The upper end of a lift's vertical lead screw needs a steady that leaves it free to grow in length. The screw's 8 mm journal carries a 608 bearing, 22 mm across and 7 mm wide; take that bearing's centre as datum. The frame offers a seat 32.1 mm wide whose floor lies 30 mm behind the axis, with M4 threads 11 mm to each side and 12 mm up. A plate closes the space 19.5 mm up, the drive nut rises to 15 mm below, and a guide block passes 18 mm to one side. Thrust is taken elsewhere; allow 50 N of side load. The yearly need is 120.

Since the thrust is held at the other end, the bearing may slide here. The bore is 22 H7 and 12 mm long for a 7 mm bearing, which leaves 2.5 mm at each end, and a lead-in at the bottom helps the block down over it.

What matters is where the axis stands. The block is 32 mm wide and fits the frame's seat with 0.1 mm of play; the bore is held within 0.04 mm from the mounting face. Its 16 mm half-width leaves 2 mm to the passing guide block.

The screws can't go through the bearing's body, so a foot 8 mm thick runs 12 mm further up and takes two M4 from the front, with a straight way in for the key. It ends 1.5 mm under the plate. I mill it from 6061, with a round front that follows the bearing, and chromate it.

CAD program (OpenSCAD, mm):

```openscad
// Top block.

$fn = 96;

CLEAR = 4.5;  // M4
LEAD_IN = 0.5;

SPINE_T = 12;
RAIL_SEAT_DEPTH = 1;
AXIS_Y = 41;
BEARING_D = 22;
HOUSING_HALF = AXIS_Y - SPINE_T;
FOOT_T = 8;
TOP_BLOCK_W = 32;
TOP_BLOCK_T = 12;
TOP_FOOT_L = 12;
TOP_BLOCK_H = HOUSING_HALF + RAIL_SEAT_DEPTH;  // it stands in a seat that is cut with the rail's
SCREW_PITCH = 22;

eps = 0.01;

module block() {
    linear_extrude(TOP_BLOCK_T, center = true) {
        circle(d = TOP_BLOCK_W);
        translate([-TOP_BLOCK_W / 2, -TOP_BLOCK_H])
            square([TOP_BLOCK_W, TOP_BLOCK_H]);
    }
}

module foot() {
    translate([-TOP_BLOCK_W / 2, -TOP_BLOCK_H, -TOP_BLOCK_T / 2])
        cube([TOP_BLOCK_W, FOOT_T, TOP_BLOCK_T + TOP_FOOT_L]);
}

// A bore along z, with a lead-in at its start.
module bore(d, length) {
    rotate_extrude()
        polygon([
            [0, -eps],
            [d / 2 + LEAD_IN + eps, -eps],
            [d / 2, LEAD_IN],
            [d / 2, length + eps],
            [0, length + eps]
        ]);
}

module spine_screws() {
    for (x = [-SCREW_PITCH / 2, SCREW_PITCH / 2])
        translate([x, -TOP_BLOCK_H - eps, (TOP_BLOCK_T + TOP_FOOT_L) / 2])
            rotate([-90, 0, 0])
                cylinder(d = CLEAR, h = FOOT_T + 2 * eps);
}

difference() {
    union() {
        block();
        foot();
    }
    translate([0, 0, -TOP_BLOCK_T / 2])
        bore(BEARING_D, TOP_BLOCK_T);  // a 608 bearing floats here
    spine_screws();
}
```
